When a breaker truck has been cranked fully in, a collar on its racking screw must meet a firm stop; design that stop, 3,000 a year, for a crank that can stall there with 7.2 kN. It stands on the truck's floor, 19.5 below the axis of the turning screw, which is 22 in diameter and runs right through its place. Counted rearward from the end of the screw's nut, a barrel of 30 with a bore opening to 23, the collar's flat face, 31 across, must be stopped at 51, and the force should be able to pass straight back to the nut; switches stand 18.5 from the axis on one side, a rib 34 on the other, and there is room up to 9 above the axis, where the finger of an interlock comes down.

Nut and collar sit on the same screw, so a strut between them closes the force in a short loop and spares the truck's sheet. The strut has to go round the screw: a channel of 3 mm sheet, open at the top, laser-cut, folded and welded to the floor. S235 is enough and welds well.

It is 24 wide inside, 1 clear of the screw on each side, and 30 outside, which leaves 3.5 to the switches. Its legs end 6.5 above the axis, so they stand beside the screw's middle, where the nut and the collar can both bear on them.

It is 50.8 long and starts 0.2 behind the nut. The welds take the load first; once they have given 0.2, the channel rests on the nut itself. There about 34 mm² of each leg is covered, so 7,200 / 68 = 106 MPa, against a yield of 235.

The part in CadQuery (millimetres):

```python
"""Limit plate. A channel round the lead screw: in the service position it carries the crank's thrust from the stop collar straight to the nut.

x runs rearward from the channel's front end, 0.2 behind the nut; z = 0 is the truck's floor, 19.5 below the screw's axis.
"""

import cadquery as cq

SIDE_PLAY = 0.2
RACK = 200
TRAY_Z = 3
TRAY_T = 3
TRAY_IN = TRAY_Z + TRAY_T
SCREW_D = 22
COLLAR_X = 302
RIB_LOW = 32
YOKE_T = 12
NUT_X = TRAY_T + YOKE_T
NUT_L = 36

t, leg, high = TRAY_T, (SCREW_D + TRAY_T) / 2 + 1, RIB_LOW - TRAY_IN
length = COLLAR_X - RACK - NUT_X - NUT_L - SIDE_PLAY

# The inside bend radius is t, the outside one 2 * t
inside = (
    cq.Workplane("XY", origin=(0, 0, t))
    .box(length, 2 * leg - t, high - t, centered=(False, True, False))
    .edges("|X and <Z")
    .fillet(t)
)
plate = (
    cq.Workplane("XY")
    .box(length, 2 * leg + t, high, centered=(False, True, False))
    .edges("|X and <Z")
    .fillet(2 * t)
    .cut(inside)
)

result = plate
```
